The arm cuff of a wearable lifting aid swings freely on a pin at the end of a lever. This part is the hub between the swivel bush and the cuff's plastic wall.

- Bush: 12 mm bore, 14 mm outside, 12 mm long overall, with a flange 20 mm across and 1 mm thick toward the lever. The flange's outer face is the datum. The bush must not creep.
- The pin's head, 16 mm across and 1.2 mm thick, turns just behind the bush, with 0.4 mm of end play in all.
- The cuff wall has a 20.2 mm hole. Its inner seat lies 11.5 mm behind the datum, in a recess 36.4 mm across, with four M3 heat-set inserts, 4 mm long, on a 28 mm circle at 45 degrees. The wall is PA12, curved round the arm at 47.5 mm radius inside, so that at the recess's two ends along the arm it is only 0.5 mm deep.
- A foam liner for the arm, 4 mm thick, covers everything on the inside: no screw heads or edges may press through.
- Load: up to 214 N across the axis and a tilting moment of 13 N m.
- Sweat may reach it. 200 a year.

Plastic alone would let a pressed bush work loose under 13 N m, so the bush gets a metal housing and the load spreads over a flange. It is turned in 6061 and painted, with the fits masked, against sweat.

The barrel is 20 mm in diameter, which leaves 3 mm of wall round the bush, and ends under the bush's flange. The hub's own flange is 36 mm across and 2 mm thick, and pulls against the cuff wall from inside. Tilting about the flange's edge, 13 N m puts some 215 N on each of the two far screws, modest for M3. Round each insert that is about 4 MPa of shear in the plastic, where PA12 bears some 25.

A counterbore 16.5 mm across and 1.5 mm deep gives the pin's head room behind the bush; at the end of its play the head stands 0.1 mm proud, which the foam takes up. The screws are countersunk, so their heads stay out of the liner. The flange's rim does not: at its two ends along the arm it stands 1.5 mm proud of the cuff wall, where a sharp corner would press into the foam. So the rim has a 0.5 mm round on the arm's side, for which the countersinks leave 0.64 mm; the step stays, with 2.5 mm of foam over it. Barrel and bush seat come from one chucking, which keeps them true to each other; the head's room and the rim's round follow in a second, and the screw holes in a jig.

The part in CadQuery (millimetres):

```python
"""Cuff nut. The hub that holds the bush; its flange is screwed to the shell under the liner."""

import cadquery as cq

CLEAR = {2.5: 2.9, 3: 3.4, 4: 4.5, 5: 5.5}  # ISO 273 medium
CSK = 2.24  # ISO 10642 head diameter over thread diameter
LEAD = 0.4  # chamfer at the mouth of each seat
CUFF_NUT, CUFF_PCD = (20, 13.5, 36, 2), 28  # hub's diameter, its depth behind the lever, flange's diameter and thickness
CUFF_HEAD = (16, 1.2)
CUFF_RIM = 0.5  # round on the flange's rim, which stands proud of the cuff wall under the liner
CUFF_BUSH = (12, 14, 12, 20, 1)  # ISO 3547 flanged bush: bore, outside, length, flange and its thickness

CUFF_FLOOR = CUFF_NUT[3] - CUFF_NUT[1]
CUFF_NUT_SIDE = [(CUFF_NUT[0] / 2 - LEAD, -CUFF_BUSH[4]), (CUFF_NUT[0] / 2, -CUFF_BUSH[4] - LEAD), (CUFF_NUT[0] / 2, CUFF_FLOOR), (CUFF_NUT[2] / 2, CUFF_FLOOR), (CUFF_NUT[2] / 2, -CUFF_NUT[1])]
HEAD_ROOM = (CUFF_HEAD[0] + 0.5, CUFF_NUT[1] - CUFF_BUSH[2])

nut = (
    cq.Workplane("XZ")
    .polyline([(0, -CUFF_BUSH[4]), *CUFF_NUT_SIDE, (0, -CUFF_NUT[1])])
    .close()
    .revolve(360, (0, 0, 0), (0, 1, 0))
    .faces("<Z")
    .edges()
    .fillet(CUFF_RIM)
)

# A fitting hole with its lead-in
nut = nut.faces(">Z").workplane().hole(CUFF_BUSH[1])
nut = nut.faces(">Z").edges(cq.selectors.RadiusNthSelector(0)).chamfer(LEAD)

nut = nut.faces("<Z").workplane().hole(*HEAD_ROOM)

# Clearance holes for ISO 10642 screws
nut = (
    nut.faces("<Z")
    .workplane()
    .polarArray(CUFF_PCD / 2, 45, 360, 4)
    .cskHole(CLEAR[3], CSK * 3, 90)
)

result = nut
```
